A drone's landing leg meets its skid here. Two of these pieces close round the joint from opposite sides.

- Both tubes are aluminium, 20 mm outside with a 1.5 mm wall, and stand at right angles.
- Datum: skid axis below the leg. The leg starts 10.5 mm above it.
- Cross holes of 4.1 mm, square to the plane of the two tubes: through the skid at the datum, through the leg 33 mm up.
- The floor is 16 mm from the skid's axis; do not touch it.
- The next fitting on the leg begins 132 mm up.
- A hard landing brings 700 N down each leg.
- Wet grass, grit, -10 to 40 °C.
- 8,000 pieces a year, preferably all the same.

Since the joint is symmetrical about the plane of both tubes, one moulding can serve each side. Splitting it in that plane leaves two open half bores, so the PA6-GF30 part draws straight from the mould without side cores.

Each half follows the tubes with 3.2 mm of wall round the skid and 3.1 mm round the leg, 48 mm along the skid and 46 mm up the leg. At 13.2 mm radius it stays 2.8 mm off the floor. The halves stop 0.3 mm short of the middle plane, so the bolts squeeze the tubes before the faces meet.

Two 4.2 mm holes line up with those in the tubes. Round pads thicken the wall there to 3.6 mm and give bolt heads and nuts a flat seat. If the leg's bolt carried the whole landing, it would bear 700 / (2 x 4 x 3.6) = 24 MPa on the two halves.

A flat web fills the corners between leg and skid, and stiffens the joint when the skid catches and tries to rock.

The model, in CadQuery:

```python
"""Tee half."""

from math import radians, tan
import cadquery as cq

LEG_D = 20
LEG_R = LEG_D / 2
FITTING_R = 13.2
TEE_HALF, TEE_HEIGHT, TEE_BOLT_Z, TEE_GAP, TEE_PAD = 24, 46, 33, 0.3, 13.6

tee = cq.Workplane("XZ").circle(FITTING_R).extrude(TEE_HALF, both=True)
tee = tee.union(cq.Workplane("XY").circle(FITTING_R - 0.1).extrude(TEE_HEIGHT))
tee = tee.union(
    cq.Workplane("YZ")
    .polyline([
        (-TEE_HALF + 2, 5),
        (TEE_HALF - 2, 5),
        (TEE_HALF - 2, FITTING_R),
        (LEG_R + 1, TEE_HEIGHT - 16),
        (-LEG_R - 1, TEE_HEIGHT - 16),
        (2 - TEE_HALF, FITTING_R),
    ])
    .close()
    .extrude(3)
)
tee = tee.intersect(
    cq.Workplane("YZ", origin=(TEE_GAP, 0, 0))
    .moveTo(0, (TEE_HEIGHT - 0.1 - LEG_D) / 2)
    .rect(2 * (TEE_HALF - 0.1), TEE_HEIGHT - 0.1 + LEG_D)
    .extrude(FITTING_R + 1, taper=2)
)

pad_length = TEE_PAD - (LEG_R - 1)
pad_tip = 5 - pad_length * tan(radians(5))
for z in (0, TEE_BOLT_Z):
    pad = cq.Solid.makeCone(5, pad_tip, pad_length, cq.Vector(LEG_R - 1, 0, z), cq.Vector(1, 0, 0))
    tee = tee.union(cq.Workplane(obj=pad))

tee = tee.cut(cq.Workplane("XZ").circle(LEG_R).extrude(TEE_HALF, both=True))
tee = tee.cut(
    cq.Workplane("XY", origin=(0, 0, LEG_R - 3)).circle(LEG_R).extrude(TEE_HEIGHT - (LEG_R - 3))
)
tee = tee.cut(
    cq.Workplane("YZ").pushPoints([(0, 0), (0, TEE_BOLT_Z)]).circle(4.2 / 2).extrude(TEE_PAD)
)

result = tee
```
